Cover the outer side of a wheelchair's left front wheel with a smooth body whose tail rises toward the rear. Datum: the front axle where it crosses the chassis strut's outer face; x forward, z up, y outward.

- Floor at z -75. Door sills up to 20 high must pass beneath.
- The wheel has radius 75. Its fender, radius 80, ends at y 51. Two studs, 10 across with M4 threads, reach y 59 at (7.9, 21.6) and (-21.6, 7.9).
- The axle bolt's head, 18 across, also reaches y 59.
- The strut offers an M4 screw from inside at (-91.6, 27.1). Doorposts will knock the tail.
- A disc, 76 x 2, closes the outer face on the axle. Its barbs catch 10 behind its seat, in a 68 bore, and it must come off by hand tool.
- Stay within y 120.

20 a year, painted, no tooling money.

With 20 a year and no money for a mould, a closed, rounded body with inner bosses suits printing in nylon powder. I use PA12 with 2.5 walls; the disc's 68 opening lets the loose powder out.

The outline wraps a circle of radius 64 round the axle and one of 54 at the tail: 223 long, 164 high and 44 thick. The outer edge is rounded to 22. The underside is cut flat at z -50, 25 above the floor, so a 20 sill passes. A step of radius 81.5 in the inner face clears the fender by 1.5.

Two cups sit over the fender's studs. Their screws, and the axle bolt behind a 20 hole, are reached through the disc's opening. A knock on the tail would lever on those two screws, so a 14 thick pillar runs from the outer wall to the strut and takes an M4 insert.

The disc's recess has a collar 10 deep for the barbs, and a notch below to pry it out.

The part in build123d (millimetres):

```python
"""Left pod, mirrored from the right one.

The origin is on the front axle, 43 outboard of the strut's outer face. X runs forward and Z outward; Y is up on the right pod, and down on the finished left one.
"""

import functools
from math import acos, atan2, cos, degrees, hypot, radians, sin
from build123d import *

CLEAR = {3: 3.4, 4: 4.5, 5: 5.5, 6: 6.6, 8: 9, 10: 10.5, 12: 12.4}
SKIN = 2.5  # wall of the printed covers
FRONT_X, FRONT_D, FRONT_AT = 365, 150, 224.5
FRONT_Z = FRONT_D / 2
TUBE_H = 45
FRAME_AT = 196
RAIL_TOP, RAIL_FRONT, SLOPE = 188, 171, 27
RAIL_Z = RAIL_TOP - TUBE_H / 2
BOSS_ON_STRUT = Vector(FRONT_X - RAIL_FRONT, FRONT_Z - RAIL_Z).rotate(Axis.Z, SLOPE)
POD_SCREW_ON_STRUT = (120, -10)
DISC_D, DISC_T = 76, 2
PORT_D = 68
PORT_L = 10
PRY_W, PRY_DEEP, PRY_REACH = 8, 2, 3.5  # a notch under each disc's lower edge
FRONT_FENDER_R = 80
FRONT_FENDER_W = 45
POD_AT, POD_W, POD_R, POD_TAIL, POD_TAIL_R, POD_EDGE = 239, 44, 64, (-105, 60), 54, 22
POD_CLEARANCE, POD_FLAT_EDGE = 25, 3.5  # the underside is flat, to pass over a threshold
POD_SCREWS = [(23 * cos(radians(a)), 23 * sin(radians(a))) for a in (70, 160)]
STUD_D, STUD_L, INSERT_D, PILLAR_D = 10, 8, 5, 14


def polar(radius, angle):
    return radius * cos(radians(angle)), radius * sin(radians(angle))


def belt(first_r, second, second_r):
    """The outline that wraps a circle at the origin and a second one."""
    toward = degrees(atan2(second[1], second[0]))
    spread = degrees(acos((first_r - second_r) / hypot(*second)))
    near = [Vector(polar(first_r, toward + a)) for a in (spread, 180, -spread)]
    far = [Vector(second) + Vector(polar(second_r, toward + a)) for a in (-spread, 0, spread)]
    with BuildSketch() as shape:
        with BuildLine():
            ThreePointArc(*near)
            Line(near[2], far[0])
            ThreePointArc(*far)
            Line(far[2], near[0])
        make_face()
    return shape.sketch


def post(diameter, height, mode=Mode.ADD):
    """A round boss that stands on each current location."""
    Cylinder(diameter / 2, height, align=(Align.CENTER, Align.CENTER, Align.MIN), mode=mode)


def block(x, y, z, mode=Mode.ADD):
    """A box between the limits given on each axis."""
    with Locations((x[0], y[0], z[0])):
        Box(x[1] - x[0], y[1] - y[0], z[1] - z[0], align=Align.MIN, mode=mode)


def from_axle(on_strut):
    """A place on the front strut, seen from the front axle."""
    return (Vector(on_strut) - BOSS_ON_STRUT).rotate(Axis.Z, -SLOPE)


POD_SCREW = from_axle(POD_SCREW_ON_STRUT)


def disc_port(top):
    """The recess for a disc in a face at that height, the collar that its barbs catch behind, and the notch to pry it out by."""
    floor, edge = top - DISC_T, -DISC_D / 2
    with Locations((0, 0, floor - PORT_L)):
        post(PORT_D + 2 * SKIN, PORT_L)
    with Locations((0, 0, floor - SKIN)):
        post(DISC_D + 2 * SKIN, SKIN + 1)
    block((-PRY_W / 2 - SKIN, PRY_W / 2 + SKIN), (edge - PRY_REACH - SKIN, -PORT_D / 2), (floor - PRY_DEEP - SKIN, floor + 0.5))
    with Locations((0, 0, top)):
        Hole(DISC_D / 2 + 0.3, DISC_T)
        Hole(PORT_D / 2, DISC_T + PORT_L)
    block((-PRY_W / 2, PRY_W / 2), (edge - PRY_REACH, edge + 2), (floor - PRY_DEEP, top), Mode.SUBTRACT)


POD_STEP = FRONT_AT + FRONT_FENDER_W / 2 + 0.5 - POD_AT


def pod_form(inset):
    with BuildPart() as form:
        extrude(Plane.XY.offset(inset) * belt(POD_R - inset, POD_TAIL, POD_TAIL_R - inset), POD_W - 2 * inset, dir=(0, 0, 1))
        fillet(form.edges().group_by(Axis.Z)[-1], POD_EDGE - inset)
        fillet(form.edges().group_by(Axis.Z)[0], 4 - inset)
        split(bisect_by=Plane.ZX.offset(POD_CLEARANCE - FRONT_Z + inset), keep=Keep.TOP)
        fillet(form.faces().sort_by(Axis.Y)[0].edges(), POD_FLAT_EDGE - inset)
        post(2 * (FRONT_FENDER_R + 1.5 + inset), POD_STEP + inset, Mode.SUBTRACT)
    return form.part


@functools.cache
def make_right_pod():
    with BuildPart() as pod:
        add(pod_form(0))
        add(pod_form(SKIN), mode=Mode.SUBTRACT)
        disc_port(POD_W)
        with Locations(*[(x, y, POD_STEP) for x, y in POD_SCREWS]):
            post(STUD_D + 5, STUD_L - 0.5 + SKIN)
            post(STUD_D + 0.5, STUD_L - 0.5, Mode.SUBTRACT)
            post(CLEAR[4], 2 * STUD_L, Mode.SUBTRACT)
        with Locations((0, 0, POD_STEP)):
            post(20, SKIN, Mode.SUBTRACT)
        with Locations((POD_SCREW.X, POD_SCREW.Y, FRAME_AT - POD_AT)):  # the pillar that takes a knock on the tail to the strut
            post(PILLAR_D, POD_AT - FRAME_AT + POD_W - 1)
            post(INSERT_D, 9, Mode.SUBTRACT)
    return pod.part


piece = make_right_pod()
plane = Plane.XZ

with BuildPart() as other:
    mirror(piece, plane)

result = other.part
```
